Inside a robotic mower, two level arms carry the cutting unit. You are designing their fixed end. Datum: the centre line, directly under the arms' pins, on the chassis bosses that the part stands on.

The two pins are 5.8 mm thick, lie across the mower 22 and 44 mm up, and must not turn in this part. The arms are 40.6 mm wide, swing 17 degrees up and down and lead off to the rear. Round the pins they are 10.4 mm deep, behind them 8 mm. The pins' heads and clips leave 48.2 mm. The chassis offers four bosses for 3.5 mm screws, 33 mm each side, 16.4 and 38.4 mm behind the datum, and two locating pegs of 3.8 mm, 14 mm each side and 34.4 mm behind.

When the guard snags, the lower arm loads its pin with 370 N and the upper one with 300 N the other way. The place is dry. Yearly need: 60,000.

The two arm forces leave a tipping moment of 300 × 44 − 370 × 22 = 5.1 Nm on the foot. Over screw rows 22 mm apart that is about 115 N on each screw of one row, which a thread in a plastic boss holds.

I mould it in glass-filled nylon, because the pins are pressed in: the holes are 5.72 mm for 5.8 mm pins, cored by two side slides. Two cheeks, nominally 3.5 mm thick and 41 mm apart, leave the arms about 0.2 mm a side at the lower pin and 0.4 mm at the upper. Each cheek slopes down to the rear, so it is deepest at the foot.

A rib 1.8 mm thick at the top and 2.8 mm at the foot joins the cheeks across the front, where no arm passes, and keeps them parallel. Four gussets prop them from outside. The foot is 3 mm thick and reaches back past all four screws, with 4 mm holes for screws and pegs alike.

The part in FreeCAD (millimetres):

```python
"""Arm bracket. x is to the mower's right, y forward, z up. The origin is on the ground under the drive axle; the brief's datum lies at (0, -20.6, 114)."""

import math
import FreeCAD as App
import Part
from FreeCAD import Vector

WALL = 3.0
DRAFT = 1.0
PIN_DRAFT = 0.6
CLEAR = {2.9: 3.3, 3.5: 4.0, 4.2: 4.7}


def pairs(places):
    """Places on the right, each with its twin on the left."""
    return [(side * x, *rest) for x, *rest in places for side in (1, -1)]


FORK_X = 20.5
FORK_T = 3.5
AXLE_D = 5.8
CUT_LOW = 20
CUT_STEP = 5
CUT_STEPS = 7
FLOAT = 10
CUT_SET = 1
CUT_Z = CUT_LOW + CUT_SET * CUT_STEP
CUT_RANGE = (-CUT_SET * CUT_STEP, (CUT_STEPS - 1 - CUT_SET) * CUT_STEP)
DISC_Y = -120
ARM_L = 70
ARM_PINS = (96, 118)
ARM_AHEAD = 31
ARM_EYE = 10.4
LUG_R = 6.5
PIN_SEAT = AXLE_D - 0.08  # the pins are tight in the cheeks, and only the arms turn on them
ARM_RISE = (CUT_RANGE[0] + CUT_RANGE[1] + FLOAT) / 2
ARM_Y, ARM_Z = DISC_Y + ARM_AHEAD + math.sqrt(ARM_L**2 - ARM_RISE**2), [CUT_Z + z + ARM_RISE for z in ARM_PINS]
BRACKET_Z, BRACKET_SCREWS, BRACKET_PEGS = 114, [(33, -37), (33, -59)], [(14, -55)]


def tan(degrees):
    return math.tan(math.radians(degrees))


def outline(corners):
    """A closed wire through corners (x, y, z, radius)."""
    points, turns = [Vector(*c[:3]) for c in corners], []
    for k, p in enumerate(points):
        r = corners[k][3]
        if not r:
            turns.append((p,))
            continue
        a = (points[k - 1] - p).normalize()
        b = (points[(k + 1) % len(points)] - p).normalize()
        half = a.getAngle(b) / 2
        middle = (a + b).normalize()
        turns.append((p + a * (r / math.tan(half)), p + middle * (r / math.sin(half) - r), p + b * (r / math.tan(half))))
    edges = []
    for turn, following in zip(turns, turns[1:] + turns[:1]):
        if len(turn) > 1:
            edges.append(Part.Arc(*turn).toShape())
        edges.append(Part.LineSegment(turn[-1], following[0]).toShape())
    return Part.Wire(edges)


def rectangle(x0, x1, y0, y1, z, r=0):
    return outline([(x1, y1, z, r), (x1, y0, z, r), (x0, y0, z, r), (x0, y1, z, r)])


def skin(*wires):
    return Part.makeLoft(list(wires), True, True)


def rib(x0, x1, y, root, tip, t=1.6):
    """A drafted rib along x from x0 to x1, t thick at its tip."""
    out = (tip - root) * tan(PIN_DRAFT)
    return skin(
        rectangle(x0 - out, x1 + out, y - t / 2 - out, y + t / 2 + out, root),
        rectangle(x0, x1, y - t / 2, y + t / 2, tip),
    )


def web_rib(section, t):
    """A drafted rib along x with that section (x, z); its first corner is at its root."""
    xs, root = [x for x, _ in section], section[0][1]
    tip = max(z for _, z in section)
    web = Part.Face(outline([(x, -2 * t, z, 0) for x, z in section])).extrude(Vector(0, 4 * t, 0))
    return web.common(rib(min(xs) - 1, max(xs) + 1, 0, root - 1, tip + 1, t))


def flipped(shape):
    return shape.mirror(Vector(0, 0, 0), Vector(1, 0, 0))


def cheek(edge, *heights):
    """The right one of the two cheeks that take an arm's pins, from its edge (y, z, radius); heights are (z, how much each face has drawn back there)."""
    blank = Part.Face(outline([(0, y, z, r) for y, z, r in edge])).extrude(Vector(30, 0, 0))
    return blank.common(skin(*(rectangle(FORK_X + back, FORK_X + FORK_T - back, -100, 100, z) for z, back in heights)))


z, top, front = BRACKET_Z, ARM_Z[1] + LUG_R, ARM_Y + ARM_EYE / 2 + 2.2
x, back = BRACKET_SCREWS[1][0] + 6, BRACKET_SCREWS[1][1] - 6
side = cheek([(back + 2, z + 1, 0), (back + 2.3, z + 8, 0), (ARM_Y - 5, top, 5), (front, top, 0), (front, z + 1, 0)], (z, -0.2), (top + 1, 0.3))

drawn = WALL * tan(DRAFT)
plate = skin(
    rectangle(-x, x, back, front + 2.5, z, 4),
    rectangle(-x + drawn, x - drawn, back + drawn, front + 2.5 - drawn, z + WALL, 4 - drawn),
)
parts = [side, flipped(side), rib(-FORK_X - FORK_T + 0.6, FORK_X + FORK_T - 0.6, front, z + 1, top, 1.8)]

gusset = web_rib([(FORK_X + 1.5, z + 1), (FORK_X + 1.5, z + 16), (x - 1, z + WALL), (x - 1, z + 1)], 2)
for y in (ARM_Y - 8, sum(v for _, v in BRACKET_SCREWS) / 2):
    parts += [g.translated(Vector(0, y, 0)) for g in (gusset, flipped(gusset))]
bracket = plate.multiFuse(parts).removeSplitter()

bores = [Part.makeCylinder(PIN_SEAT / 2, 60, Vector(-30, ARM_Y, v), Vector(1, 0, 0)) for v in ARM_Z]
bores += [Part.makeCylinder(CLEAR[3.5] / 2, WALL + 2, Vector(u, v, z - 1)) for u, v in pairs(BRACKET_SCREWS + BRACKET_PEGS)]
bracket = bracket.cut(Part.makeCompound(bores)).removeSplitter()

result = bracket
Part.show(result)
```
